When a robotic mower drives into its dock, two of these touch the contact strips on the dock's flat tongue.

Datum: a screw hole in the flat underside of the mower's front beam; forward is the way the mower drives in.
- The hole takes a 2.9 mm screw with a 5.5 mm head. The lead's ring terminal goes under the same head.
- The flat face runs on 15 mm ahead of the hole and at least 7 mm behind it. Two ribs, 12.4 mm apart, stand on either side.
- The tongue's top face is 10.5 mm below the datum. It comes from the front and must be touched 25 to 35 mm ahead of the hole. It may sit up to 3 mm high.
- Contact force: 5 to 15 N with the tongue at its nominal height.
- Current: 3.5 A at 21 V.
- Several dockings a day for years, in rain and fertiliser dust.
- 60,000 a year.

One leaf can be spring, conductor and wiper at once. Beryllium copper C17200 is springy and conducts well, and nickel plating guards it against rain and fertiliser. It is blanked and bent from half-hard 0.5 mm strip, 12 mm wide, which fits between the ribs so that one screw is enough. The bent leaf is age-hardened before it is plated.

From the flat root the leaf slopes down at 35° and then turns up again. Its lowest point is 12.2 mm under the beam and 31 mm ahead of the hole, so the tongue lifts it by 1.7 mm. The beam backs the flat root only from above, so the 10 mm between the screw head and the bend bows down a little as the tip is lifted. That leaves about 5.1 N/mm, which gives 8.7 N. The bending stress where the slope begins is 8.7 × 18 / 0.5 = 310 MPa, which the hardened strip stands.

The upturned tip ends about 7 mm under the beam, so a tongue that sits 3 mm high only just slides beneath it. It lifts the leaf by 4.7 mm, and the stress rises to 4.7 × 5.1 × 18 / 0.5 = 860 MPa. The hardened strip stands over 1000 MPa, so the leaf springs back. Phosphor bronze would be cheaper and a little softer, at 4.3 N/mm, but the high tongue would still stress it to 4.7 × 4.3 × 18 / 0.5 = 730 MPa. Even spring-hard it yields at roughly 600 to 700 MPa, which would leave the leaf bent. The wiping stroke scrapes the contact clean each time.

The model, in CadQuery:

```python
"""Charging contact, of beryllium copper C17200 that is age-hardened after bending. A leaf that wipes the dock's tongue; the screw hole is at the origin, and the strip hangs below z = 0."""

import math
import cadquery as cq

CONTACT_T, CONTACT_W, CONTACT_R, CONTACT_HEEL, CONTACT_LEGS, CONTACT_BENDS = 0.5, 12, 2, 7, (20, 19, 8), (35, 70)


def polar(p, r, angle):
    """The point at distance r from p, in the direction of angle (degrees)."""
    return p[0] + r * math.cos(math.radians(angle)), p[1] + r * math.sin(math.radians(angle))


(root, slope, tip), (down, up) = CONTACT_LEGS, CONTACT_BENDS
inner, outer = CONTACT_R, CONTACT_R + CONTACT_T

# centres of the two bends, and the two corners of the tip
c1 = (CONTACT_HEEL - root, -outer)
c2 = polar(polar(c1, inner + outer, 90 + down), slope, 180 + down)
end = down - 90 - up
tip_top = polar(polar(c2, inner, end), tip, 180 + down - up)
tip_bottom = polar(polar(c2, outer, end), tip, 180 + down - up)

contact = (
    cq.Workplane("XZ")
    .moveTo(CONTACT_HEEL, 0)
    .lineTo(CONTACT_HEEL - root, 0)
    .threePointArc(polar(c1, outer, 90 + down / 2), polar(c1, outer, 90 + down))
    .lineTo(*polar(c2, inner, down - 90))
    .threePointArc(polar(c2, inner, down - 90 - up / 2), polar(c2, inner, end))
    .lineTo(*tip_top)
    .lineTo(*tip_bottom)
    .lineTo(*polar(c2, outer, end))
    .threePointArc(polar(c2, outer, down - 90 - up / 2), polar(c2, outer, down - 90))
    .lineTo(*polar(c1, inner, 90 + down))
    .threePointArc(polar(c1, inner, 90 + down / 2), (CONTACT_HEEL - root, -CONTACT_T))
    .lineTo(CONTACT_HEEL, -CONTACT_T)
    .close()
    .extrude(CONTACT_W / 2, both=True)
    .cut(cq.Workplane("XY").circle(3.2 / 2).extrude(1, both=True))
)

result = contact
```
